A robot arm has to stand true on a welded steel frame whose top plate is left as welded, and this part goes between them. All positions are from the arm's vertical axis. The arm's foot above is 149 mm across, with a 105.9 mm spigot 4 mm long, four M8 × 25 screws through its 12 mm flange on a 132 mm circle at 45°, and an 8 × 20 mm dowel on the same circle at 180°.

The frame below offers M8 threads at x = ±68, y = ±95 and an 80 mm cable hole on the axis. An M5 earth screw goes at (0, 90). The arm can put 233 N m of tilting moment into the joint from any direction. It sits indoors under a cover; we build 300 a year.

The foot needs a flat face and a round seat, which a welded frame can't promise, so the plate is milled from S235 and zinc plated.

Thickness follows from the screws. An M8 × 25 through 12 mm leaves 13 mm of thread, so 14.5 mm takes it all without the tip touching the frame. Tilting along a diagonal loads one foot screw most, with about 233 / 0.132 = 1,770 N, well within an M8.

A 106 mm through bore centres the spigot and passes the cables. The dowel is pressed into a hole 10 mm deep, half its length, and fixes the arm's direction. At 176 × 230 mm the plate leaves 20 mm from each frame bolt's centre to the edge, and the bolt heads stay clear of the foot.

CAD program (build123d, mm):

```python
"""Mounting plate."""

from build123d import *

CUT = Mode.SUBTRACT
CLEAR = {3: 3.4, 4: 4.5, 5: 5.5, 6: 6.6, 8: 9}


def around(radius, count, start=0, z=0):
    return [Rot(0, 0, start + 360 * k / count) * Pos(radius, 0, z) for k in range(count)]


def grid(xs, ys, z=0):
    return [Pos(x, y, z) for x in xs for y in ys]


def both(value):
    return -value, value


FOOT_PCD = 132
FOOT_PILOT = 106
FOOT_PLACES, FOOT_PIN, FOOT_PIN_PLACES = around(FOOT_PCD / 2, 4, 45), (8, 20), around(FOOT_PCD / 2, 1, 180)
MOUNT_T = 14.5
MOUNT = (176, 230)
MOUNT_BOLTS = grid(both(68), both(95))
MOUNT_EARTH = (0, 90)

with BuildPart() as plate:
    with BuildSketch():
        RectangleRounded(*MOUNT, 15)
        Circle(FOOT_PILOT / 2, mode=CUT)
        with Locations(MOUNT_BOLTS):
            Circle(CLEAR[8] / 2, mode=CUT)
        with Locations(FOOT_PLACES):
            Circle(4, mode=CUT)
        with Locations(MOUNT_EARTH):
            Circle(2.5, mode=CUT)
    extrude(amount=MOUNT_T)
    with Locations([Pos(0, 0, MOUNT_T) * at for at in FOOT_PIN_PLACES]):
        Hole(FOOT_PIN[0] / 2, FOOT_PIN[1] / 2)

result = plate.part
```
